The rear wall of a removable changing tray ties its two sides together and is the only wall held to the dresser. Datum: the middle of its inner face, at the dresser's top. The side walls are 18 mm thick, with inner faces 438 mm from the middle; their ends have M6 nuts in line 445 mm out and 22 mm up, and 8 mm dowels 447 mm out and 62 mm up. On the rear face lie two steel plates, 340 mm to each side, with 4.5 mm holes 15 and 55 mm up for M4 screws. The sides are 85 mm high. A child may push with 133 N. This wall is the backdrop that buyers see, and it is unscrewed once, years later. 20,000 a year.

I make it from 18 mm MDF, 912 mm wide to cover the ends of both sides. It is 94 mm high at the corners, just above the sides, and sweeps up to 139 mm at the middle in two tangent arcs each way. The arch gives the tray its look and puts the most height behind the middle of the pad.

A 133 N push at the middle, between plates 680 mm apart, gives 22,600 N mm. Over the 139 mm section that is 3.0 MPa.

The sides' bolts pass straight through from the rear, where their heads face the room's wall. Dowel holes in the inner face are blind, 13 mm deep.

The plates need machine threads that survive being undone, so the rear face has four 6.5 mm pilots, 14 mm deep, for M4 inserts; 4 mm of board keeps the inner face whole. The upper corners have an 8 mm radius, and all edges but those on the floor are rounded to 4 mm.

CAD program (CadQuery, mm):

```python
"""Tray back. The origin is the middle of the inner face's lower edge."""

import cadquery as cq

SIDES = (-1, 1)  # left and right
BOARD = 18
PLATE_X = (-340, 340)
TRAY_HALF = 456
TRAY_R = 4
TRAY_CORNER = 8
TRAY_BACK_H = 94
ARCH_H = 139
ARCH_SWEEP = 425
TRAY_IN = TRAY_HALF - BOARD
REAR_BOLT_Z = 22
REAR_DOWEL_Z = 62
PLATE_ROWS = (15, 55)
DOWEL_D = 8
DOWEL_IN = 12
BARREL_L = 14
BOLT_HOLE = 7
BARREL_AXIS = BARREL_L / 2
INSERT_PILOT = 6.5
INSERT_DEEP = 13

# Each ogee turns halfway between the crown and the flat shoulder.
TURN_X = ARCH_SWEEP / 2
TURN_Z = (ARCH_H + TRAY_BACK_H) / 2

wall = (
    cq.Workplane("XZ")
    .moveTo(-TRAY_HALF, 0)
    .lineTo(-TRAY_HALF, TRAY_BACK_H - TRAY_CORNER)
    .tangentArcPoint((-TRAY_HALF + TRAY_CORNER, TRAY_BACK_H), relative=False)
    .lineTo(-ARCH_SWEEP, TRAY_BACK_H)
    .tangentArcPoint((-TURN_X, TURN_Z), relative=False)
    .tangentArcPoint((TURN_X, TURN_Z), relative=False)
    .tangentArcPoint((ARCH_SWEEP, TRAY_BACK_H), relative=False)
    .lineTo(TRAY_HALF - TRAY_CORNER, TRAY_BACK_H)
    .tangentArcPoint((TRAY_HALF, TRAY_BACK_H - TRAY_CORNER), relative=False)
    .lineTo(TRAY_HALF, 0)
    .close()
    .extrude(-BOARD)
)

# Rounds the edges of both faces, but for those on the floor.
wall = wall.faces("|Y").edges("not <Z").fillet(TRAY_R)

bolts = (
    cq.Workplane("XZ")
    .pushPoints([(s * (TRAY_IN + BARREL_AXIS), REAR_BOLT_Z) for s in SIDES])
    .circle(BOLT_HOLE / 2)
    .extrude(-BOARD)
)
dowels = (
    cq.Workplane("XZ")
    .pushPoints([(s * (TRAY_IN + BOARD / 2), REAR_DOWEL_Z) for s in SIDES])
    .circle(DOWEL_D / 2)
    .extrude(-(DOWEL_IN + 1))
)
inserts = (
    cq.Workplane("XZ", origin=(0, BOARD, 0))
    .pushPoints([(x, z) for x in PLATE_X for z in PLATE_ROWS])
    .circle(INSERT_PILOT / 2)
    .extrude(INSERT_DEEP + 1)
)

result = wall.cut(bolts).cut(dowels).cut(inserts)
```
